- Frame and cooler of a 1.5 kg, 2 kW servo drive, 50 x 160 x 205 mm. 10,000 a year.
- x right from the middle, y back from the front, z up.
- Cabinet wall at y 205: M4 screws at (x, z) 20.5, 154.5 and -20.5, 5.
- Other places are (y, z), screws M3.
- Power board, x -17: 30,147; 126,147; 25,11; 124,11; 192,19; 192,147.
- Control board, x 17.3: 28,30; 28,100; 73,12; 73,146.
- Hot parts, faces at x -7.5, 65 W: module 31 x 52.5 at 150,62, screws 46 apart; rectifier 25 x 35 at 150,124, one screw through its middle.
- Four live cans, 30 across, centres at y 103, z 32, 64, 96 and 128, from x -17 to 18; 4 mm air.
- Two plugs go onto the power board from the right, at 39.5,62 and 63,54.5.
- Fan 60 x 60 x 10 at 153.5,78.5, x 10 to 20, screws on a 50 square.
- Resistor at 193.5,80, screws 82 apart; earth tab, M4 at 34,11; both at x -2.
- Front panel: y 0 to 20.
- Two plastic side covers clip on. The right one has air slots top and bottom, y 119 to 188.
- Air 40 °C.

One casting can be wall bracket, board frame and heat sink at once. A380 carries the heat, and die casting forms posts and fins without joints.

The core is an upright 3 mm plate at x = -5 to -2, with a 3 mm back plate for the wall screws. The cans are too tall for one side of it, so they pass through a window with 4 mm of air round them.

Module and rectifier share a raised seat, milled flat at x = -7.5. Behind it stand ten fins, 22.5 mm high at 6.25 mm pitch. They taper by 2 degrees a side for the die, from 3 mm at the root. A 61 mm well in them takes the fan; 11.5 mm of fin remains under it, so air can flow up and down.

Posts bring each board to its plane. Ledges with small hooks along top and bottom, and windows in the back plate, hold the covers without screws. Slides form top, bottom and back.

The model, in CadQuery:

```python
"""Heat sink chassis."""

import math
import cadquery as cq

CORE_DRAFT = 2.5
DRIVE_W, DRIVE_H, DRIVE_L = 50, 160, 205
SIDE = DRIVE_W / 2
PLAY = 0.1
PANEL_L = 20
PLATE_X0, PLATE_X1, PLATE_Y, BACK_T = -5, -2, PANEL_L + 2 * PLAY, 3
STRIP_X, STRIP_END, STRIP_NECK_X, STRIP_NECK = 5, 112, 1.5, (59, 77)  # the chassis' edge shows between the shells
LEDGE_X, LEDGE_Y, LEDGE_DROP, LEDGE_T = 13, 27, 2.3, 2.6
LUGS = ((7.5, 10.5, 27.5, 31.5), (7.5, 10.5, 61.5, 72))  # x0, x1, y0, y1 of the shells' catches
BARB = 0.8
WINDOW_PLAY = 0.2
REAR_CATCH_X, REAR_CATCHES = (14, 18), ((18, 28), (132, 142))  # x0, x1; z0, z1 of each
OPENING, LIVE_GAP = (34, 37, 140), 4  # front, lower and upper edge of the chassis' window for tall parts; air round the capacitors' cans
HANG_HOLES, HANG_D = ((20.5, 154.5), (-20.5, 5)), 5
FAN_AT = (153.5, 78.5)
FAN_X = 10
FAN_S = 60
FAN_P = 50
FAN_GAP = 0.5
FINS, FIN_PITCH, FIN_Z, FIN_H, FIN_ROOT, FIN_DRAFT = 10, FAN_P / 8, (12, 146), 22.5, 3, 2  # the fan is sunk in the fins and blows along them, up and down
FOOT_SCOOP = (100, 176, 10)
POST_D = 7
POWER_POSTS = ((30, 147), (126, 147), (25, 11), (124, 11), (192, 19), (192, 147))  # y, z; the last one earths the filter capacitor
CONTROL_POSTS = ((28, 30), (28, 100), (73, 12), (73, 146))  # y, z; the first two earth the ports' shells
POWER_X = -17
CONTROL_X = 17.3
PAD_X = -7.5
MODULE_AT = (150, 62)
MODULE_PITCH = 46
BRIDGE_AT = (150, 124)
CAPACITOR_Y = 103
CAPACITOR_STEP = 32
CAPACITOR_COUNT = 4
CAPACITOR_D = 30
RESISTOR_AT = (193.5, 80)
RESISTOR_PITCH = 82
TAB_SCREW = (34, 11)
PITCH = {3: 0.5, 4: 0.7, 5: 0.8, 6: 1}


def pins(x, points, way, d, length, draft=0):
    """Round pins from the (y, z) points at x, to the right (way 1) or the left (way -1)."""
    if draft:
        tip = d / 2 - length * math.tan(math.radians(draft))
        solids = [cq.Solid.makeCone(d / 2, tip, length, cq.Vector(x, y, z), cq.Vector(way, 0, 0)) for y, z in points]
    else:
        solids = [cq.Solid.makeCylinder(d / 2, length, cq.Vector(x, y, z), cq.Vector(way, 0, 0)) for y, z in points]
    return cq.Compound.makeCompound(solids)


def tap_drill_depth(d, depth):
    return depth + 3 * PITCH[d]


def tapped(x, points, way, d, depth):
    """Blind metric threads, with the tap drill's run-out and point under them."""
    core, deep = (d - PITCH[d]) / 2, tap_drill_depth(d, depth)
    profile = [(0, 0), (0, d / 2), (depth, d / 2), (depth, core), (deep, core), (deep + 0.6 * core, 0)]
    thread = (
        cq.Workplane("XY")
        .polyline([(way * along, r) for along, r in profile])
        .close()
        .revolve(360, (0, 0, 0), (1, 0, 0))
        .val()
    )
    return cq.Compound.makeCompound([thread.moved(cq.Location(cq.Vector(x, y, z))) for y, z in points])


MID_H, BACK_Y = DRIVE_H / 2, DRIVE_L - BACK_T
FAN_POSTS = [(FAN_AT[0] + a * FAN_P / 2, FAN_AT[1] + b * FAN_P / 2) for a, b in ((-1, -1), (1, -1), (1, 1), (-1, 1))]
MODULE_SCREWS = [(MODULE_AT[0], MODULE_AT[1] + side * MODULE_PITCH / 2) for side in (-1, 1)]
RESISTOR_SCREWS = [(RESISTOR_AT[0], RESISTOR_AT[1] + side * RESISTOR_PITCH / 2) for side in (-1, 1)]
CAN_ROOM = CAPACITOR_D / 2 + LIVE_GAP
PAD_SPAN = (MODULE_AT[0] - 17.5, MODULE_AT[0] + 17.5, MODULE_AT[1] - 29, BRIDGE_AT[1] + 19)
POST_TAP_L, SEAT_TAP_L, SHORT_BOSS, SEAT_BOSS = 7, 6.5, 3, 5


def strip_edge(side):
    """(x, y) along one side of the chassis' bare edge, from front to rear."""
    wide, neck, rear = side * STRIP_X, side * STRIP_NECK_X, PLATE_X1 if side > 0 else PLATE_X0
    points = [(wide, PLATE_Y), (wide, STRIP_NECK[0] - 1), (neck, STRIP_NECK[0]), (neck, STRIP_NECK[1]), (wide, STRIP_NECK[1] + 1)]
    return points + ([(wide, STRIP_END), (rear, STRIP_END + 4)] if side > 0 else []) + [(rear, DRIVE_L - 1)]


def rail(left_end):
    """The chassis' top edge: a bare strip, the ledges that the shells lie on, and their catches."""
    top, under = DRIVE_H - LEDGE_DROP, DRIVE_H - LEDGE_DROP - LEDGE_T
    part = (
        cq.Workplane("XY", origin=(0, 0, top))
        .polyline(strip_edge(1) + strip_edge(-1)[::-1])
        .close()
        .extrude(LEDGE_DROP)
    )
    for x0, x1, y1 in ((PLATE_X1, LEDGE_X, STRIP_END + 4), (PLATE_X0, -LEDGE_X, left_end)):
        part = part.union(
            cq.Workplane("XZ", origin=(0, LEDGE_Y, 0))
            .polyline([(x0, top), (x1, top), (x1, under), (x0, under - 0.6)])
            .close()
            .extrude(LEDGE_Y - y1)
        )
    for side in (-1, 1):
        for x0, x1, y0, y1 in LUGS:
            part = part.union(
                cq.Workplane("XZ", origin=(0, y0, 0))
                .polyline([(side * x0, top), (side * x0, top + BARB), (side * (x0 + 1), top + BARB), (side * x1, top)])
                .close()
                .extrude(y0 - y1)
            )
    return part


def back_openings():
    """The back plate's two hanging holes, and the windows for the shells' rear catches."""
    x0, x1 = REAR_CATCH_X[0] - 1, REAR_CATCH_X[1] + WINDOW_PLAY
    back = cq.Workplane("XZ", origin=(0, DRIVE_L, 0))
    openings = back.pushPoints(HANG_HOLES).circle(HANG_D / 2).extrude(BACK_T + 1)
    for z0, z1 in REAR_CATCHES:
        openings = openings.union(
            cq.Workplane("XZ", origin=(0, DRIVE_L, 0))
            .pushPoints([(side * (x0 + x1) / 2, (z0 + z1) / 2) for side in (-1, 1)])
            .rect(x1 - x0, z1 - z0 + 2 * WINDOW_PLAY)
            .extrude(BACK_T + 1)
        )
    return openings


def cooling_fins():
    """The fins, with the well that the fan is sunk in."""
    fins = (
        cq.Workplane("YZ", origin=(PLATE_X1, FAN_AT[0], sum(FIN_Z) / 2))
        .rarray(FIN_PITCH, 1, FINS, 1)
        .rect(FIN_ROOT, FIN_Z[1] - FIN_Z[0])
        .extrude(FIN_H, taper=FIN_DRAFT)
    )
    x, half = FAN_X - FAN_GAP, FAN_S / 2 + FAN_GAP
    wide = half + FIN_H * math.tan(math.radians(FIN_DRAFT))
    well = (
        cq.Workplane("XZ", origin=(0, PLATE_Y, FAN_AT[1]))
        .polyline([(x, -half), (x + FIN_H, -wide), (x + FIN_H, wide), (x, half)])
        .close()
        .extrude(PLATE_Y - DRIVE_L)
    )
    return fins.cut(well)


def chassis_casting():
    plate_t = PLATE_X1 - PLATE_X0
    casting = cq.Workplane("XY", origin=(PLATE_X0, PLATE_Y, LEDGE_DROP)).box(
        plate_t, DRIVE_L - 1 - PLATE_Y, DRIVE_H - 2 * LEDGE_DROP, centered=False
    )
    y0, z0, z1 = OPENING
    window = (
        cq.Workplane("XY", origin=(PLATE_X0, y0, z0))
        .box(plate_t, CAPACITOR_Y - y0, z1 - z0, centered=False)
        .edges("|X")
        .fillet(4)
    )
    cans = (
        cq.Workplane("YZ", origin=(PLATE_X0, CAPACITOR_Y, MID_H))
        .slot2D(CAPACITOR_STEP * (CAPACITOR_COUNT - 1) + 2 * CAN_ROOM, 2 * CAN_ROOM, 90)
        .extrude(plate_t)
    )
    casting = casting.cut(window).cut(cans)

    casting = casting.union(rail(DRIVE_L - 1))
    casting = casting.union(rail(FOOT_SCOOP[1] - 6).mirror("XY", (0, 0, MID_H)))
    back = (
        cq.Workplane("XY")
        .polyline([(-SIDE, DRIVE_L), (-SIDE, BACK_Y + 0.1), (PLATE_X0, BACK_Y - 0.6), (PLATE_X1, BACK_Y - 0.6), (SIDE, BACK_Y + 0.2), (SIDE, DRIVE_L)])
        .close()
        .extrude(DRIVE_H)
    )
    casting = casting.union(back).cut(back_openings())

    y0, y1, z0, z1 = PAD_SPAN
    seat = (  # for the power module and the bridge
        cq.Workplane("ZY", origin=(PLATE_X0, (y0 + y1) / 2, (z0 + z1) / 2))
        .placeSketch(cq.Sketch().rect(z1 - z0, y1 - y0).vertices().fillet(2))
        .extrude(PLATE_X0 - PAD_X, taper=5)
    )
    return (
        casting.union(seat)
        .union(cooling_fins())
        .union(pins(PLATE_X0, POWER_POSTS, -1, POST_D + 0.5, PLATE_X0 - POWER_X, CORE_DRAFT))
        .union(pins(PLATE_X1, CONTROL_POSTS, 1, POST_D + 1, CONTROL_X - PLATE_X1, CORE_DRAFT))
        .union(pins(PLATE_X1, FAN_POSTS, 1, POST_D, FAN_X - PLATE_X1, 3))
        .union(pins(PLATE_X0, (*RESISTOR_SCREWS, TAB_SCREW), -1, POST_D, SHORT_BOSS, 5))
        .union(pins(PLATE_X1, (*MODULE_SCREWS, BRIDGE_AT), 1, POST_D - 1.5, SEAT_BOSS, 5))
    )


chassis = (
    chassis_casting()
    .cut(tapped(POWER_X, POWER_POSTS, 1, 3, POST_TAP_L))
    .cut(tapped(CONTROL_X, CONTROL_POSTS, -1, 3, POST_TAP_L))
    .cut(tapped(PAD_X, (*MODULE_SCREWS, BRIDGE_AT), 1, 3, SEAT_TAP_L))
    .cut(tapped(FAN_X, FAN_POSTS, -1, 3, POST_TAP_L))
    .cut(pins(PLATE_X1, RESISTOR_SCREWS, -1, 3, PLATE_X1 - PLATE_X0 + SHORT_BOSS))  # M3
    .cut(pins(PLATE_X1, [TAB_SCREW], -1, 4, PLATE_X1 - PLATE_X0 + SHORT_BOSS))  # M4
)

result = chassis
```
